A drone's motor sits on a plate above a 20 mm carbon tube, gripped by two clamps. This part is the lower half of one clamp. Measure from the tube's axis.

- The upper half is 6 mm wide along the tube, and its lower face lies 1 mm above the axis. The halves must not meet when tightened.
- Two M3 screws, 12.5 mm either side of the axis, come down from above and end 18 mm below it. Each takes a 0.5 mm washer, 7 mm across, and a 4 mm lock nut.
- Each screw pulls 420 N, so that friction keeps the motor from turning about the tube.
- The motor lifts 22.6 N, shared by two clamps.
- No plate supports this half from below.
- It must not cut into the tube.
- 360 a year.

With nothing behind it, the cap must carry the screws' pull across the tube by itself. A flat underside level with the nuts' seats, 11.5 mm from the axis, would leave only 1.5 mm under the bore. The crown is therefore an arc of 13.5 mm radius, which leaves 3.5 mm, and 3 mm fillets blend it into the shoulders.

Acetal is tough and softer than the tube. The profile is routed from sheet, and the two 3.4 mm screw holes are then drilled across it in a jig; 360 a year would not repay a mould.

The cap stops 1 mm short of the axis, so 2 mm stay open between the halves for tightening. The shoulders are flat where the washers sit. Each washer bears on about 26 mm², so 420 N gives 16 MPa. With washer and nut the stack ends 16 mm below the axis, and the screw passes right through the nut.

The part in CadQuery (millimetres):

```python
"""Clamp cap. The lower half of a motor's clamp. No plate backs it, so its crown is arched.

It is drawn upside down: the origin lies on the tube's axis, y points down toward the crown, and z runs along the tube.
"""

import cadquery as cq

SHEET = 2
M3_CLEAR = 3.4
TUBE_D = 20
CLAMP_W, CLAMP_H, CLAMP_T = 31, 11.5, 6
CLAMP_SPLIT = 2  # the closing gap between two halves, which stays open as they settle
SCREW_PITCH = 25
PLATE_FACE = CLAMP_H + SHEET
CAP_BLEND = 3

below_split = (
    cq.Workplane("XY")
    .center(0, (CLAMP_SPLIT - CLAMP_W) / 2)
    .rect(CLAMP_W, CLAMP_W)
    .extrude(CLAMP_T, both=True)
)
tube = cq.Workplane("XY").circle(TUBE_D / 2).extrude(CLAMP_T, both=True)
screws = (
    cq.Workplane("XZ")
    .rarray(SCREW_PITCH, 1, 2, 1)
    .circle(M3_CLEAR / 2)
    .extrude(PLATE_FACE, both=True)
)

cap = (
    cq.Workplane("XY")
    .circle(PLATE_FACE)
    .extrude(CLAMP_T / 2, both=True)
    .union(cq.Workplane("XY").box(CLAMP_W, 2 * CLAMP_H, CLAMP_T))
    .cut(below_split)
    .cut(tube)
)
cap = (
    cap.edges("|Z")
    .edges(
        cq.selectors.BoxSelector(
            (-TUBE_D / 2, CLAMP_H - 0.01, -CLAMP_T),
            (TUBE_D / 2, CLAMP_H + 0.01, CLAMP_T),
        )
    )
    .fillet(CAP_BLEND)
    .cut(screws)
)

result = cap
```
